A robot joint needs a guarded way for wires through its spinning motor shaft. It turns with the joint's output. Measure along the axis from the face round the output flange's bore.

The flange offers a Ø15 bore, 10.2 mm long, for bonding. The motor shaft, bored Ø15.5, runs round the tube from 11.2 to 98.2 mm at up to 3,030 rpm and must not touch it. A magnetic encoder disc, bore Ø14 and 3.2 mm thick, sits with its lower face at 101.8 mm and is held by one M2 set screw at mid-height. A plain bush, bore Ø14, steadies the end from 105.3 to 108.3 mm.

A plug 10.2 × 5.2 mm in section must pass through. A rubber wire grommet is pushed in at the flange end, and the wires pull it inward. Loads are otherwise slight. Yearly need: 4,000.

The plug measures 11.4 mm across its corners, so the bore is Ø12. The flange's bore limits the outside: Ø14.94 leaves 0.03 mm all round for the adhesive, 0.28 mm all round to the shaft, and a wall of about 1.5 mm.

At 109 mm long with so thin a wall, the tube needs a stiff metal that turns well. Stainless 303 does, and it is hardly magnetic, which suits the encoder.

A 1 mm collar stops the tube on the flange's face and sets its depth while the adhesive cures. The collar also gives the grommet's rim something to pull against. At 101.8 mm the outside steps down to Ø13.98, and the encoder disc lies on that shoulder. A small milled flat, 0.2 mm deep, takes the set screw, so its burr cannot jam the disc when it is removed. The same diameter runs on into the bush. Chamfers at both ends of the bore protect the wires.

The model, in build123d:

```python
"""Output tube 2. Z = 0 is the joint's centre; the flange's face, from which the brief measures, is at Z = -64, and Z runs toward the encoder. The tube's flat faces X."""

from collections import namedtuple
from build123d import *

RATIO = 101  # flexspline held (200 teeth), circular spline out (202)
GEAR_EFFICIENCY = 0.8
SEAM_GAP = 1.2
NOSE_STEP = 1.5
NOSE_L = 4
NOSE_SPARE = 0.3
BRIM_T = 2
RACE_STEP = 0.5
WINDING = 3
BOND_GAP = 0.03
PILOT = 1.5
SHIELD_LIP = 1
HUB_L = 8
STAR_T = 1.2
SPACER_T = 1.5
CLUTCH_SPRING_L = 1.5
CLUTCH_SPRING_FREE = 2.5
FRICTION_T = 0.8
NUT_FLANGE = 2
NUT_SKIRT = CLUTCH_SPRING_FREE - CLUTCH_SPRING_L + 0.2  # the nut reaches this far over the land, which so holds all discs while the spring is free
BOARD_T, BOARD_ROOM, PLATE_T, ENCODER_GAP, READER = 1.6, 6, 2, 0.5, (3, 3, 1)
RING_T = 1.2
DISC_T, TUBE_STEP, TUBE_FLAT, TUBE_COLLAR = 3.2, 0.5, (2.5, 0.2), 1  # the output tube, with the encoder's seat
ROD_D = 2
PIN_L = 6.5
PIN_CLEAR = 0.4
PIN_BOSS_R = 5
WINDOW_R = 8
POST_ANGLES = (60, 180, 300)  # standoffs and cap screws, from the side port
Plug = namedtuple("Plug", "piece sold_as size pitch lying pegs", defaults=[None])
POWER_PLUG = Plug("Power plug", "2-pin keyed angle socket with plug XT30, 15 A, 30 A peak", (10.2, 25, 5.2), 5, True, (5, -10.75, 1.9))
LARGE_MOTOR_PLUG = Plug("Large motor plug", "3-pin keyed angle socket with latching plug, pitch 2.5, 7 A", (8.5, 17.5, 5), 2.5, True, (5, -0.5, 1.7))


class JointSize:
    """One of the three joint modules. Z runs along the joint's axis toward the cap, X along the side port."""

    def __init__(s, **sizes):
        vars(s).update(sizes)
        s.z_face = -s.seam + SEAM_GAP  # the housing's end
        s.socket_l = s.screw_at + 4
        s.socket_deep = s.socket_l + NOSE_L + NOSE_SPARE
        s.z_spigot = -s.seam - s.socket_l  # where the output flange stops on its socket's ledge
        s.z_seal = s.z_face + 0.5
        s.z_spline = s.z_face + s.bearing_w
        s.z_race = s.z_spline + s.spline_w
        s.z_brim = s.z_race + RACE_STEP + s.race_w
        s.z_shoulder = s.z_brim + BRIM_T
        s.z_floor = s.z_shoulder + s.bulkhead
        s.z_stator = s.z_floor + WINDING + 1
        s.z_shield = s.z_stator + s.stack + WINDING + 2
        s.z_front = s.z_spline - s.bearing_w  # the two shaft bearings
        s.z_rear = s.z_shield - PILOT + SHIELD_LIP
        s.z_spacer = s.z_rear + s.bearing_w
        s.z_star = s.z_spacer + SPACER_T + CLUTCH_SPRING_L + FRICTION_T
        s.z_nut = s.z_star + STAR_T + FRICTION_T
        s.z_land = s.z_nut + NUT_SKIRT  # the shoulder that the nut is drawn down on
        s.z_pin = s.z_star - PIN_CLEAR  # the brake pin's top, when it is held down
        s.z_hub = s.z_pin - 0.2
        s.z_guide = s.z_pin - PIN_L - PIN_CLEAR  # the floor of its bore
        s.z_ring = s.z_nut + NUT_FLANGE  # motor encoder
        s.z_board = s.z_ring + RING_T + ENCODER_GAP + READER[2]
        s.z_parts = s.z_board + BOARD_T
        s.z_disc = s.z_parts + READER[2] + ENCODER_GAP  # output encoder
        s.z_plate = s.z_parts + BOARD_ROOM
        s.z_boss = s.z_plate + PLATE_T + s.top_standoff
        s.z_window = s.z_floor + WINDOW_R + 6
        s.z_generator = s.z_spline + 0.5
        s.z_collar = s.z_spline + HUB_L
        s.z_key = s.z_spline + HUB_L / 2
        s.z_grommet = s.z_spigot - TUBE_COLLAR
        s.socket_r = s.r - s.socket_wall
        s.nose_r = s.socket_r - NOSE_STEP
        s.sleeve_r = s.stator_r + 3
        s.disc_r = s.r - 3.8  # end shield, board and heat-sink plate
        s.seat_r = s.journal_r + 1  # the shaft under wave generator and rotor
        s.collar_r = s.seat_r + 1.5  # the shaft under its seal
        s.hollow_r = s.tube_r + TUBE_STEP + 0.25  # the shaft's bore
        s.land_r = s.journal_r - 0.05  # the shaft under the clutch
        s.nut_m = 2 * s.tube_r + 4
        s.clutch_r = s.bearing_r - 2
        s.hub_r = s.bearing_r + 2
        s.star_r = s.bearing_r + PIN_BOSS_R  # the teeth reach to the brake pin's axis
        s.solenoid_r = s.star_r + ROD_D / 2 + 0.5
        s.lead_r = s.stator_r - 2.7
        s.wire_r = s.r - 6  # where the wires rise past end shield and board
        s.riser_r = s.disc_r - 0.7  # and where the motor's leads do
        s.encoder_r = s.tube_r + 6
        s.nut_r = s.encoder_r + 1
        s.reader_r = s.tube_r + 4.8
        s.bridge_r = s.encoder_r + 8.2
        s.clip_r = s.tube_r + 3.5
        s.amps = round(s.torque / (RATIO * GEAR_EFFICIENCY * s.nm_per_amp), 1)
        s.gear_angles = [(k + 0.5) * 360 / s.gear_n + POST_ANGLES[0] for k in range(s.gear_n)]
        s.output_angles = [k * 360 / s.coupling_n for k in range(s.coupling_n)]


SIZE_2 = JointSize(name="2", r=43.5, seam=54, port=65.8, rim=42.5, top=60, crown=7, band=10, post_r=36.7,
                   socket_wall=4, coupling_m=3, coupling_l=8, coupling_n=10, screw_at=6, m=3, gear_n=9, gear_l=25, output_l=25,
                   gear="17, high-torque", gear_r=40, gear_circle=37, race_r=31.5, vee=2, spline_r=30, spline_circle=27, spline_w=6.5, flex_r=22, race_w=17,
                   bulkhead=6.5, gland_r=16, stator_r=30, rotor_r=18, stack=22, bearing=6804, journal_r=10, bearing_r=16, bearing_w=7,
                   preload=80, tube_r=7, land_lead=0.4, teeth=4, clutch_newtons=170, top_standoff=10, torque=56, rated=40, speed=180, nm_per_amp=0.125,
                   port_plug=POWER_PLUG, tube_plug=POWER_PLUG, motor_plug=LARGE_MOTOR_PLUG, wire_way=12,
                   grams={"stator": 335, "rotor": 104, "flexspline": 47, "outer race": 235, "inner race": 197, "spline": 62, "generator": 54})


def half_section(*corners):
    """The sketch that is revolved about Z. A corner is (r, z), (r, z, chamfer) or (r, z, 0, fillet)."""
    with BuildSketch(Plane.XZ, mode=Mode.PRIVATE) as section:
        with BuildLine():
            Polyline([c[:2] for c in corners], close=True)
        make_face()
        for r, z, *edge in corners:
            corner = section.vertices().sort_by_distance((r, z, 0))[0]
            if len(edge) == 1:
                chamfer(corner, edge[0])
            elif edge:
                fillet(corner, edge[1])
    return section.sketch


def output_tube_section(s):
    bore, outside, seat, top = s.tube_r - 1, s.tube_r + TUBE_STEP - BOND_GAP, s.tube_r - 0.01, s.z_plate + PLATE_T - 0.2
    return half_section((bore, s.z_grommet, 0.5), (s.tube_r + 1.5, s.z_grommet), (s.tube_r + 1.5, s.z_spigot), (outside, s.z_spigot),
                        (outside, s.z_disc), (seat, s.z_disc), (seat, top, 0.3), (bore, top, 0.3))


s = SIZE_2

with BuildPart() as tube:  # the encoder disc lies on its shoulder, and the disc's set screw on its flat
    revolve(output_tube_section(s), Axis.Z)
    with Locations((s.tube_r, 0, s.z_disc + DISC_T / 2)):
        Box(2 * TUBE_FLAT[1], s.tube_r, TUBE_FLAT[0], mode=Mode.SUBTRACT)

result = tube.part
```
